- Joins a trolley's handle bar to its two upright posts, so that the bar can be taken off with its pressure strip.
- Bar: aluminium box tube, 60 mm deep, 30 mm high, 3 mm wall, outer corners rounded to 6 mm. The joint is on its underside.
- Posts: powder-coated steel tube, 25 mm before coating, about 25.2 mm after; 370 mm between centres. Their tops end at the bar's underside.
- A rider pulls the bar with 400 N, half of it on each post, 15 mm above the joint.
- The bar must not lift off or rattle.
- Outdoor-like damp; hands touch it. 40 a year.

The bar is aluminium, so the socket is aluminium too and can be welded to it. I turn it from 6061 bar, 39 mm outside, which leaves 4.5 mm of the bar's flat underside, 48 mm wide between the rounded corners, on either side: room for a 3 mm fillet weld.

The bore is 25.6 mm. That clears the coated post by 0.4 mm and allows for a post that is welded slightly out of place. At 40 mm long, the socket takes the 200 N as a couple on the post: about 200 × 35 = 7 N m, which is little for a wall of 6.7 mm.

One M5 thread through that wall, 15 mm up from the open end, takes a set screw that removes the play and stops the bar from lifting. The wall is thicker than the thread's diameter, so it needs no boss.

The part in CadQuery (millimetres):

```python
"""Bar socket. z = 0 is its open lower end; the end at z = 40 is welded to the bar's underside."""

import cadquery as cq

PLAY = 0.3
HANDLE_D = 25
SOCKET_D = 39
SOCKET_L = 40
SOCKET_SCREW = 15

socket = (
    cq.Workplane("XY")
    .circle(SOCKET_D / 2)
    .extrude(SOCKET_L)
    .edges("%CIRCLE")
    .chamfer(0.3)
    .faces(">Z")
    .workplane(origin=(0, 0, SOCKET_L))
    .hole(HANDLE_D + 2 * PLAY)
)

screw_hole = cq.Workplane("XZ", origin=(0, 0, SOCKET_SCREW)).circle(2.5).extrude(-SOCKET_D)

result = socket.cut(screw_hole)
```
